Guarding a motor's fan and steering its air forward over fins 186 mm across is this part's job, outdoors under a roof with splashes; we need 4,000 a year. Measured back from the motor frame's rear face, it fits over four lugs, 189.4 mm across and 8.5 mm thick, with radial M4 threads at 4.25 mm (40°, 130°, 220° and 310° from the horizontal), and clears bolt heads that reach 187 mm across at 16 mm, a 160 mm fan at 27 to 63 mm and the shaft's end at 52 mm; it may reach back 140 mm. Air enters from behind through openings no wider than 8 mm, a screwdriver must reach the shaft's end through them, and our deburring barrel bends sheet parts wider than about 150 times their thickness.

A round hood with a closed back is deep drawn, here from DC01 steel, and powder coated against splashes. The barrel sets the thickness. The width of 192.6 mm is 128 times 1.5 mm; in 1.2 mm sheet it would be 160 times and bend.

Inside it measures 189.6 mm, 0.1 mm clear of the lugs all round. The skirt starts 3 mm ahead of the frame's rear face, so the air leaves toward the fins. It is 94 mm deep, about half its width, and the back is drawn in over radii of up to 25 mm, so the sheet flows without tearing.

The grille has 97 square holes of 7.5 mm with 3 mm webs, 97 x 55 mm² = 53 cm² of opening. They are pierced after drawing, which would otherwise distort them. One lies on the axis for the screwdriver. The back stands 26.5 mm behind the fan, so air can spread to the blades.

CAD program (CadQuery, mm):

```python
"""Fan cover. X runs back along the shaft from the skirt's open edge, 3 mm ahead of the motor frame's rear face; Z is up."""

from math import cos, radians, sin
import cadquery as cq

EAR_T = 8.5
COVER_LAP, COVER_SCREW_ANGLE, COVER_HOLE = 3, 40, 5
COVER_R, COVER_T, COVER_SKIRT, COVER_L, COVER_BACK_R = 96.3, 1.5, 69, 94, 72  # stiff enough to be deburred in the tumbler
GRILLE_HOLE, GRILLE_PITCH, GRILLE_R = 7.5, 10.5, 58
COVER_SCREW_X = EAR_T / 2
GRILLE = [
    (i * GRILLE_PITCH, j * GRILLE_PITCH)
    for i in range(-5, 6)
    for j in range(-5, 6)
    if (i * i + j * j) * GRILLE_PITCH**2 < GRILLE_R**2
]


def polar(radius, angle):
    return radius * cos(radians(angle)), radius * sin(radians(angle))


def outline(points):
    """A polygon; a third number rounds that corner."""
    corners = [p[:2] for p in points]
    sketch = cq.Sketch().polygon(corners + corners[:1])
    for u, v, radius in (p for p in points if len(p) == 3):
        sketch = sketch.vertices(cq.selectors.NearestToPointSelector((u, v, 0))).fillet(radius).reset()
    return sketch


def turn(points):
    """Revolves (station, radius) points about the plane's first axis."""
    return cq.Workplane("XY").placeSketch(outline(points)).revolve(360, (0, 0, 0), (1, 0, 0))


def cover_screw_seats(x, radius):
    return [
        cq.Plane(origin=(x, *polar(radius, angle)), xDir=(1, 0, 0), normal=(0, *polar(1, angle)))
        for angle in range(COVER_SCREW_ANGLE, 360, 90)
    ]


def cover_form():
    """What the fan cover's outside encloses."""
    return turn([(0, 0), (0, COVER_R), (COVER_SKIRT, COVER_R, 6), (COVER_L - 8, COVER_BACK_R + 12, 25), (COVER_L, COVER_BACK_R - 2, 12), (COVER_L, 0)])


cover = cover_form().faces("<X").shell(-COVER_T)

for seat in cover_screw_seats(COVER_LAP + COVER_SCREW_X, COVER_R):
    cover = cover.cut(cq.Workplane(seat).circle(COVER_HOLE / 2).extrude(-2 * COVER_T))

grille = (
    cq.Workplane("YZ", origin=(COVER_L, 0, 0))
    .pushPoints(GRILLE)
    .rect(GRILLE_HOLE, GRILLE_HOLE)
    .extrude(-COVER_T)
    .edges("|X")
    .fillet(1)
)

result = cover.cut(grille)
```
